Behind the front wheel of a dredger's track sits a spring tensioner that slides on four rods. We need the wall that guides them and closes the frame.

Origin at the spring's axis, w across, v up. The wall is welded between two side plates, at w = ±450 mm. The rods run in bushes of 75 mm outside diameter at w ±270, v ±95, and in four more in a second wall, 545 mm behind this one. Two M24 rods pass freely at w ±270, v 0. The spring, 276 mm across, goes through the middle. Gusset plates are welded to the front face from v −190 down to −420.

At full recoil a plate 300 mm high, centred on v = 0 and welded to the back at w = 406, pulls back with 109 kN. The wheel, 540 mm ahead, adds 13 kN across the rods. Silt and water throughout. Two a year.

Start with the 109 kN. It acts 44 mm from a side plate and makes 109 × 44 × 856 / 900 = 4.6 kN m. If only the 300 mm beside the pulling plate resist, 20 mm of S355 sees 228 MPa. At 15 mm it would be 405 MPa and yield, so 20 mm it is.

The wall is 900 mm wide and reaches from v = −420, where the gussets end, to +220. A 300 mm opening lets the spring through with 12 mm all round, so silt can fall past it. The M24 rods get 30 mm holes, because they must never guide.

The outline and holes are laser-cut, but the four for the bushes only to 70 mm, not to the finished 75 mm drawn, which leaves 2.5 mm all round to bore away. Welding pulls the plate about, so the four 75 mm bush seats are bored in line and honed only when the frame is finished. Otherwise the rods would bind.

The part in CadQuery (millimetres):

```python
"""Front bulkhead."""

import cadquery as cq

BUSH_D = 75
INSIDE = 450
HEAVY_T = 20
BULKHEAD_V = (-420, 220)
YOKE_V = 150
RODS_V = 95
RODS_W = 270
BOTH = (-1, 1)

RODS = [(e * RODS_W, f * RODS_V) for e in BOTH for f in BOTH]
TIE_RODS = [(e * RODS_W, 0) for e in BOTH]

plate = (
    cq.Workplane("XY")
    .moveTo(0, sum(BULKHEAD_V) / 2)
    .rect(2 * INSIDE, BULKHEAD_V[1] - BULKHEAD_V[0])
    .moveTo(0, 0)
    .circle(YOKE_V)
    .pushPoints(RODS)
    .circle(BUSH_D / 2)
    .pushPoints(TIE_RODS)
    .circle(30 / 2)
    .extrude(HEAVY_T)
)

result = plate
```
